Behind the turning column of a robot sits a hood over the column's rear mounting pad. This part is the hood's side wall, welded under a flat steel lid. Take the column's axis as datum and the lid's underside as zero height. The lid's edge runs through (-218, 76), (-326, 76), (-362, 30) and the same points mirrored, in mm, with corners rounded to 4 mm; its front stays open toward the column. The column's skirt has a radius of 250 mm at 60 mm below the lid and 241 at 12 below, then slopes inward. A fixed stop reaches up to 80 mm below the lid, and the hood must swing over it. It carries no load beyond knocks, and the shop builds 300 a year.

The wall follows five straight edges, so one strip with four folds replaces five pieces and four corner welds. I take 2 mm DC01, which folds to an inside radius of 2 mm. That gives the 4 mm outside corner of the lid, and the two edges meet flush for the weld.

The strip is 74 mm high, which leaves 6 mm over the fixed stop. Its two ends would run into the column's skirt, so the laser cuts them back to 243 mm from the axis over the lower 58 mm. From there a slope leads up to the lid at 218 mm. At the ends, 76 mm off the middle, the skirt comes out to about 238 mm, so some 4 mm stays free. The band is coated together with the lid after welding.

The model, in build123d:

```python
"""Hood band. The column's axis is z; z = 0 is the band's lower edge, and the lid's underside lies at z = 74."""

from build123d import *

Z = Vector(0, 0, 1)
SHEET = 2
SHEET_R = 2
HOOD_H = 74
HOOD_PATH = [(-218, 76), (-326, 76), (-362, 30), (-362, -30), (-326, -76), (-218, -76)]
HOOD_NOTCH = (-243, 58)


def folded(path):
    """The section of a sheet whose outside follows the path; the metal lies to its left."""
    ways = [(Vector(b) - Vector(a)).normalized() for a, b in zip(path, path[1:])]
    inner = []
    for point, a, b in zip(path, ways[:1] + ways, ways + ways[-1:]):
        inner.append(Vector(point) + Vector(-a.Y - b.Y, a.X + b.X) * (SHEET / (1 + a.dot(b))))
    with BuildSketch() as strip:
        with BuildLine():
            FilletPolyline(*path, radius=SHEET_R + SHEET)
            FilletPolyline(*inner, radius=SHEET_R)
            Line(path[0], inner[0])
            Line(path[-1], inner[-1])
        make_face()
    return strip.sketch


with BuildPart() as band:
    extrude(folded(HOOD_PATH), HOOD_H, dir=Z)
    with BuildSketch(Plane.XZ):
        Polygon((HOOD_NOTCH[0], 0), (HOOD_PATH[0][0], 0), (HOOD_PATH[0][0], HOOD_H - 1), HOOD_NOTCH, align=None)
    extrude(amount=100, both=True, mode=Mode.SUBTRACT)

result = band.part
```
